- Carries a motor's rotor and drives a hydraulic pump: 85 N m peak, 9,500 rpm at most.
- Datum: the housing's front end, plus towards the rear.
- Pump: mounting face at -22 mm. Its male spline (9 teeth, 16/32 pitch, 30°) reaches in to 14 mm at most.
- Lip seal: 30 mm, from -7 to 0 mm, running dry.
- Bearings: 35 mm bore from 5.5 to 19.5 mm, which locates; 25 mm bore from 196 to 211 mm.
- Rotor core: 40 mm bore, from 32 to 132.8 mm, with a 5 mm disc at each end. Two opposite tongues, 5.9 mm wide, reach in to 17.5 mm from the axis.
- Resolver rotor: 17 mm bore, 217 to 243 mm, with a flat 7.5 mm from the axis in its rear half.
- Yearly: 1,500.

The pump's spline enters the shaft, so the front is hollow: a female spline 24 mm long, with a relief of 17 mm behind it where the broach runs out. I use 42CrMo4, turned, induction-hardened at the drive end for spline and seal, then ground on its seats.

The seal runs on its own 30 mm land, which the 35 mm bearing passes without touching. This is also the most twisted section: 30 mm outside over a 16.5 mm spline gives 18 MPa at 85 N m.

A 44 mm collar lies between bearing and rotor and locates both; circlip grooves hold the bearings. Two keyways, 6 mm wide, drive the rotor's tongues, so torque doesn't hang on the 0.03 mm shrink fit. They run out at the rear, where the core goes on.

Behind the rotor the shaft drops to 32 mm. The tail has the resolver's flat and an M6 thread to clamp it. The thread's mouth must also centre the shaft for grinding, so it is countersunk at 60° to 9.6 mm across, which leaves 8.9 mm of thread. With the usual 0.3 mm chamfer at 90°, 6.6 mm across, a 60° tailstock centre would ride on the thread's edge.

CAD program (build123d, mm):

```python
"""Shaft."""

import math
from build123d import *

SHAFT_TAP = (6, 1, 12, 15)
MOUTH = 0.3  # chamfer of a tapped hole
DRILL_POINT = 140
PLATE_T = 6
HUB_H = 16
FLANGE_X = -PLATE_T - HUB_H
PILOT_DEPTH = 15
FRONT_BEARING = (35, 62, 14)  # 6007
FRONT_BEARING_X = 5.5
SEAL_BORE = 30
SEAL_W = 7
SEAL_X = FLANGE_X + PILOT_DEPTH
REAR_BEARING = (25, 52, 15)  # 6205
REAR_BEARING_X = 196
RESOLVER_BORE = 17
RESOLVER_L = 26
RESOLVER_X = 217
RESOLVER_FLAT = 7.5
SHEET, SHEETS = 0.35, 288  # with the bonding varnish
STACK = SHEET * SHEETS
CORE_X = 32
CORE_END = CORE_X + STACK
ROTOR_BORE = 40
ROTOR_SHRINK = 0.03
SEAT_D = ROTOR_BORE + ROTOR_SHRINK
KEYWAY_W = 6
KEYWAY_FLOOR = 17
KEYWAY_R = 0.5
DISC_T = 5
SHAFT_FROM, SHAFT_TO = FLANGE_X + 12, RESOLVER_X + RESOLVER_L - 0.5
COLLAR_D, WAIST_D = 44, 32
JOURNAL_PRESS, RESOLVER_PLAY = 0.01, 0.03  # k5 seats, which leave the bearings half of their C3 play; a sliding fit
FRONT_CLIP, REAR_CLIP = (33, 1.6, 1.5), (23.9, 1.3, 1.2)  # DIN 471: groove, its width, the ring's thickness
SPLINE_TEETH, SPLINE_PITCH_D, SPLINE_MAJOR, SPLINE_MINOR, SPLINE_ANGLE = 9, 14.287, 16.5, 13, 30  # ANSI B92.1, 16/32, flat root
SPLINE_END, RUNOUT_D, RUNOUT_L, SHAFT_BORE_END = FLANGE_X + 36, 17, 4, 22
UP = (Align.CENTER, Align.CENTER, Align.MIN)
DOWN = (Align.CENTER, Align.CENTER, Align.MAX)


def polar(r, angle):
    return r * math.cos(math.radians(angle)), r * math.sin(math.radians(angle))


def section(points):
    """Half a section about z, from (radius, z) points."""
    with BuildSketch(Plane.XZ) as half:
        with BuildLine():
            Polyline(*points, close=True)
        make_face()
    return half.sketch


def core_of(points):
    """The section of a bore, closed along the axis."""
    return section([(0, points[0][1]), *points, (0, points[-1][1])])


def point_of(d):
    return d / 2 / math.tan(math.radians(DRILL_POINT / 2))


def tapped(d, pitch, thread, drilled):
    """A blind tapped hole, down from z = 0."""
    core = (d - pitch) / 2
    with BuildPart() as hole:
        revolve(section([(0, 0), (d / 2 + MOUTH, 0), (d / 2, -MOUTH), (d / 2, -thread), (core, -thread), (core, -drilled), (0, -drilled - point_of(2 * core))]), Axis.Z)
    return hole.part


def drilled(d, depth):
    with BuildPart() as hole:
        revolve(section([(0, 0), (d / 2, 0), (d / 2, -depth), (0, -depth - point_of(d))]), Axis.Z)
    return hole.part


FRONT_BEARING_END = FRONT_BEARING_X + FRONT_BEARING[2]
REAR_BEARING_END = REAR_BEARING_X + REAR_BEARING[2]
FRONT_JOURNAL, REAR_JOURNAL = ((b[0] + JOURNAL_PRESS) / 2 for b in (FRONT_BEARING, REAR_BEARING))
RESOLVER_JOURNAL = (RESOLVER_BORE - RESOLVER_PLAY) / 2
COLLAR_END, SEAT_END = CORE_X - DISC_T, CORE_END + DISC_T + 1
LAND_END = SEAL_X + SEAL_W + 0.8
SHAFT_FRONT = [  # the seal's land, which the bearing passes clear; front journal, collar
    (SEAL_BORE / 2 - 0.7, SHAFT_FROM), (SEAL_BORE / 2, SHAFT_FROM + 2), (SEAL_BORE / 2, LAND_END), (FRONT_JOURNAL - 0.4, LAND_END), (FRONT_JOURNAL, LAND_END + 1),
    (FRONT_JOURNAL, FRONT_BEARING_END), (COLLAR_D / 2 - 0.5, FRONT_BEARING_END), (COLLAR_D / 2, FRONT_BEARING_END + 0.5)]
SHAFT_REAR = [  # collar, rotor seat, waist, rear journal, resolver seat
    (COLLAR_D / 2, COLLAR_END), (SEAT_D / 2, COLLAR_END), (SEAT_D / 2, SEAT_END - 1), (SEAT_D / 2 - 0.5, SEAT_END), (WAIST_D / 2 + 1, SEAT_END), (WAIST_D / 2, SEAT_END + 1),
    (WAIST_D / 2, REAR_BEARING_X), (REAR_JOURNAL, REAR_BEARING_X), (REAR_JOURNAL, RESOLVER_X - 1), (REAR_JOURNAL - 0.5, RESOLVER_X),
    (RESOLVER_JOURNAL, RESOLVER_X), (RESOLVER_JOURNAL, SHAFT_TO - 1), (RESOLVER_JOURNAL - 0.5, SHAFT_TO)]
SHAFT_GROOVES = [(FRONT_CLIP[0], FRONT_BEARING_X - FRONT_CLIP[1], FRONT_CLIP[1]), (REAR_CLIP[0], REAR_BEARING_END, REAR_CLIP[1])]  # floor, from, width
SPLINE_MOUTH = 17
TAIL_MOUTH, CENTRE_ANGLE = 9.6, 60  # the tailstock's centre sits in this countersink
KEYWAY_FROM, FLAT_FROM = CORE_X - 1, RESOLVER_X + 8


def spline_points():
    """The involute flanks of the female spline, space by space."""
    base = SPLINE_PITCH_D / 2 * math.cos(math.radians(SPLINE_ANGLE))

    def involute(r):
        return math.degrees(math.tan(math.acos(base / r)) - math.acos(base / r))

    radii = [SPLINE_MINOR / 2, SPLINE_PITCH_D / 2, (SPLINE_PITCH_D + SPLINE_MAJOR) / 4, SPLINE_MAJOR / 2]
    flank = [(r, 90 / SPLINE_TEETH + 0.3 + involute(SPLINE_PITCH_D / 2) - involute(r)) for r in radii]
    space = [(r, -a) for r, a in flank] + flank[::-1]
    return [polar(r, a + k * 360 / SPLINE_TEETH) for k in range(SPLINE_TEETH) for r, a in space]


with BuildPart() as keyway:
    with BuildSketch(Plane((KEYWAY_FLOOR, 0, 0), x_dir=(0, 0, 1), z_dir=(1, 0, 0))):
        SlotCenterPoint(((KEYWAY_FROM + SEAT_END + KEYWAY_W) / 2, 0), (KEYWAY_FROM, 0), KEYWAY_W)
    extrude(amount=KEYWAY_W)
    fillet(keyway.faces().sort_by(Axis.X)[0].edges(), KEYWAY_R)
with BuildPart() as shaft:
    revolve(core_of(SHAFT_FRONT + SHAFT_REAR), Axis.Z)
    for floor, start, width in SHAFT_GROOVES:
        revolve(section([(floor / 2, start), (COLLAR_D, start), (COLLAR_D, start + width), (floor / 2, start + width)]), Axis.Z, mode=Mode.SUBTRACT)
    with Locations(Plane((0, 0, SHAFT_FROM), z_dir=(0, 0, -1))):
        add(drilled(SPLINE_MINOR, SHAFT_BORE_END - SHAFT_FROM), mode=Mode.SUBTRACT)
        Cone(0, SPLINE_MOUTH / 2, SPLINE_MOUTH / 2, align=DOWN, mode=Mode.SUBTRACT)  # lead-in for the pump's shaft
    with Locations((0, 0, SPLINE_END)):
        Cylinder(RUNOUT_D / 2, RUNOUT_L, align=UP, mode=Mode.SUBTRACT)  # the broach runs out here
    with BuildSketch(Plane.XY.offset(SHAFT_FROM)):
        Polygon(*spline_points(), align=None)
    extrude(amount=SPLINE_END - SHAFT_FROM, mode=Mode.SUBTRACT)
    with Locations((0, 0, SHAFT_TO)):
        add(tapped(*SHAFT_TAP), mode=Mode.SUBTRACT)
        Cone(0, TAIL_MOUTH / 2, TAIL_MOUTH / 2 / math.tan(math.radians(CENTRE_ANGLE / 2)), align=DOWN, mode=Mode.SUBTRACT)  # its mouth takes the tailstock
    with Locations((RESOLVER_FLAT - RESOLVER_PLAY / 2, 0, FLAT_FROM)):
        Box(RESOLVER_BORE, RESOLVER_BORE, RESOLVER_L, align=(Align.MIN, Align.CENTER, Align.MIN), mode=Mode.SUBTRACT)
    with PolarLocations(0, 2):
        add(keyway.part, mode=Mode.SUBTRACT)

result = shaft.part
```
